Design the footplate of a robot's steel stand. Take the centre of the plate as datum. The hall floor has four M20 anchors at ±310 mm both ways. Four upright legs of 101.6 mm square steel tube, with 8 mm outer corners, stand on the plate at ±211 mm and are welded to it all round. The robot and stand weigh about 850 kg and carry 50 kg. Hard braking tips them with 14 kN m, which pulls up to 8.5 kN on one anchor. The plate may cover at most 800 × 800 mm of floor. It stands indoors in a dusty warehouse and is painted together with the stand. We build 400 stands a year.

The plate has to carry anchor pull into the legs and take a weld, so it is cut from S235 plate, 19.05 mm thick. At 700 mm square it leaves 40 mm from each anchor's centre to the edge.

The worst bending is at a corner. The anchor sits about 71 mm diagonally outside the leg, and the plate is about 256 mm wide across that line. 8,500 N × 71 mm over 256 × 19.05² / 6 gives about 40 MPa, low for S235.

The anchor holes are 22 mm, which leaves 1 mm all round for anchors that are slightly off. A 280 mm square window with 20 mm corners takes out some 12 kg where nothing stands. Its edge is 20 mm inside the legs' inner faces, so the inner welds keep a full land. All features are flat cuts, so no machining follows.

The part in build123d (millimetres):

```python
"""Pedestal sole."""

import math
from collections import namedtuple
from build123d import *

CLEARANCE = {3: 3.4, 4: 4.5, 5: 5.5, 6: 6.6, 8: 9, 10: 11, 12: 13.5, 16: 17.5, 20: 22}
WAY = {"+X": Vector(1, 0, 0), "-X": Vector(-1, 0, 0), "+Y": Vector(0, 1, 0), "-Y": Vector(0, -1, 0), "+Z": Vector(0, 0, 1), "-Z": Vector(0, 0, -1)}
Hole = namedtuple("Hole", "at along d depth tap thread flat fine", defaults=(0, 0, False, 0))


def spot(axis, level, u, v):
    return Vector({"X": (level, u, v), "Y": (u, level, v), "Z": (u, v, level)}[axis[-1]])


def grid(us, vs):
    return [(u, v) for u in us for v in vs]


def corners(*points):
    """The outline of a polygon (u, v, corner radius), anticlockwise."""
    circles = []
    for a, b, c in zip(points[-1:] + points[:-1], points, points[1:] + points[:1]):
        into, out = complex(b[0] - a[0], b[1] - a[1]), complex(c[0] - b[0], c[1] - b[1])
        into, out = into / abs(into), out / abs(out)
        r = math.copysign(b[2], (out / into).imag)
        centre = complex(*b[:2]) + r * 1j * (into + out) / (1 + (out / into).real)
        circles.append((centre.real, centre.imag, r))
    return circles


def panel(u0, u1, v0, v1, r):
    return corners((u0, v0, r), (u1, v0, r), (u1, v1, r), (u0, v1, r))


def around(at, w, h, r):
    return panel(at[0] - w / 2, at[0] + w / 2, at[1] - h / 2, at[1] + h / 2, r)


def normals(outline):
    """The outward normal of the straight that leaves each circle."""
    result = []
    for a, b in zip(outline, outline[1:] + outline[:1]):
        span = complex(b[0] - a[0], b[1] - a[1])
        lean = (a[2] - b[2]) / abs(span)
        result.append(span / abs(span) * complex(lean, -math.sqrt(1 - lean**2)))
    return result


def inset(outline, by, least=3):
    """The outline moved inward; corners keep a radius of `least`."""
    if len(outline) == 1:
        return [(*outline[0][:2], outline[0][2] - by)]
    sides, circles = normals(outline), []
    for (u, v, r), a, b in zip(outline, sides[-1:] + sides[:-1], sides):
        new = math.copysign(max(math.copysign(1, r) * (r - by), min(least, abs(r))), r)
        shift = (r - by - new) * (a + b) / max(1 + (b / a).real, 1e-6)
        circles.append((u + shift.real, v + shift.imag, new))
    return circles


def arcs(outline):
    """Start, middle and end of each of the outline's arcs, as complex numbers."""
    sides, result = normals(outline), []
    for (u, v, r), a, b in zip(outline, sides[-1:] + sides[:-1], sides):
        sweep = math.copysign(math.atan2((b / a).imag, (b / a).real) * math.copysign(1, r) % math.tau, r)
        middle = a * complex(math.cos(sweep / 2), math.sin(sweep / 2))
        result.append([complex(u, v) + r * n for n in (a, middle, b)])
    return result


def contour(axis, level, outline):
    if len(outline) == 1:
        return Wire.make_circle(outline[0][2], Plane(spot(axis, level, *outline[0][:2]), x_dir=spot(axis, 0, 0.6, -0.8), z_dir=WAY["+" + axis[-1]]))
    turns = [[spot(axis, level, p.real, p.imag) for p in arc] for arc in arcs(outline)]
    edges = [e for a, b in zip(turns, turns[1:] + turns[:1]) for e in (Edge.make_three_point_arc(*a), Edge.make_line(a[2], b[0]))]
    return Wire(edges)


def block(axis, start, end, outline, draft=0, first=0, last=0, to=None, mode=Mode.ADD):
    """Extrudes the outline, with draft or lofted `to` another; first and last round the edges at its ends."""
    bottom = contour(axis, start, outline)
    if draft or to:
        top = to or inset(outline, abs(end - start) * math.tan(math.radians(draft)))
        solid = Solid.make_loft([bottom, contour(axis, end, top)], ruled=True)
    else:
        solid = Solid.extrude(Face(bottom), spot(axis, end - start, 0, 0))
    for level, radius in ((start, first), (end, last)):
        if radius:
            solid = solid.fillet(radius, edges_at(solid, axis, level))
    add(solid, mode=mode)


def edges_at(shape, axis, level):
    return [e for e in shape.edges() if all(abs(e.position_at(t).dot(WAY["+" + axis[-1]]) - level) < 1e-3 for t in (0, 0.4, 1))]


def drill(holes):
    tools = []
    for h in holes:
        mouth = [(h.tap / 2, -0.5), (h.tap / 2, h.thread), (h.d / 2, h.thread)] if h.tap else [(h.d / 2, -0.5)]
        tip = h.depth + (0 if h.flat else 0.3 * h.d)
        face = Face(Wire.make_polygon([(r, 0, z) for r, z in [(0, -0.5), *mouth, (h.d / 2, h.depth), (0, tip)]]))
        tools.append(Solid.revolve(face, 360, Axis.Z).moved(Plane(h.at, z_dir=h.along).location))
    add(tools, mode=Mode.SUBTRACT)


def plain(out, level, points, d, depth, flat=False):
    return [Hole(spot(out, level, *p), -WAY[out], d, depth, flat=flat) for p in points]


SOLE_W, SOLE_T, ANCHOR_AT = 700, 19.05, 310
SOLE, SOLE_WINDOW = around((0, 0), SOLE_W, SOLE_W, 20), around((0, 0), 280, 280, 20)
ANCHOR_HOLES = plain("+Z", SOLE_T, grid((-ANCHOR_AT, ANCHOR_AT), (-ANCHOR_AT, ANCHOR_AT)), CLEARANCE[20], SOLE_T + 1)
outline = SOLE
t = SOLE_T
holes = ANCHOR_HOLES
windows = [SOLE_WINDOW]

with BuildPart() as plate:
    block("Z", 0, t, outline)
    for window in windows:
        block("Z", -1, t + 1, window, mode=Mode.SUBTRACT)
    if holes:
        drill(holes)

result = plate.part
```
